After two toothed rollers have pulled a Brussels sprout stalk through a stripping head, something must lead the bare stalk straight into a chopper and hold its tail end in line until the next stalk pushes it on. Measured back along the stalk's axis from the plane of the rollers' axes, the teeth reach 57.5 mm, and the inner face of the chopper's wall, 8 mm thick, lies at 363 mm. Moving arms on both sides leave a space 96 mm wide, centred on the axis. Stalks are 25 to 50 mm thick and come out of a bore of 80 mm. The load is their weight and rubbing, with wet sap and dirt. Each machine has four stations, so 24 are needed a year.

A plain round tube does the whole job, so I saw it from stock: 88.9 × 3.2 in S235, 300 long.

- **Bore.** It is 82.5, a little more than the 80 that the stalk comes out of, so a stalk in line with that bore meets no step at the mouth.
- **Outside.** 88.9 leaves 3.5 to the moving arms on each side.
- **Length.** The mouth lies 63 behind the rollers' axes, 5.5 clear of the teeth's furthest reach. A short gap matters, because a stalk's end is unguided there. The other end passes through the chopper's wall and finishes flush with its inner face, so nothing stands in the way of the knives.

Both ends are square. The tube is welded to the chopper's wall and painted with it. Loads are small, and the wall of 3.2 is there for wear and welding.

The part in CadQuery (millimetres):

```python
"""Stalk tube. Leads the stripped stalk into the chopper, and keeps its end in line for the next one to push.
z = 0 is the end in the chopper's wall, 363 behind the rollers' axes, and z runs toward the rollers.
STALK_TUBE_X (the mouth) and CHOPPER_FRONT (the wall's outer face) count from a plane 85 ahead of those axes, negative toward the chopper."""

import cadquery as cq

STALK_TUBE = ("tube", 88.9, 3.2)
STALK_TUBE_X = -148
CHOPPER_FRONT = -440
CHOPPER_T = 8

_, d, wall = STALK_TUBE
length = STALK_TUBE_X - CHOPPER_FRONT + CHOPPER_T

result = cq.Workplane("XY").circle(d / 2).circle(d / 2 - wall).extrude(length)
```
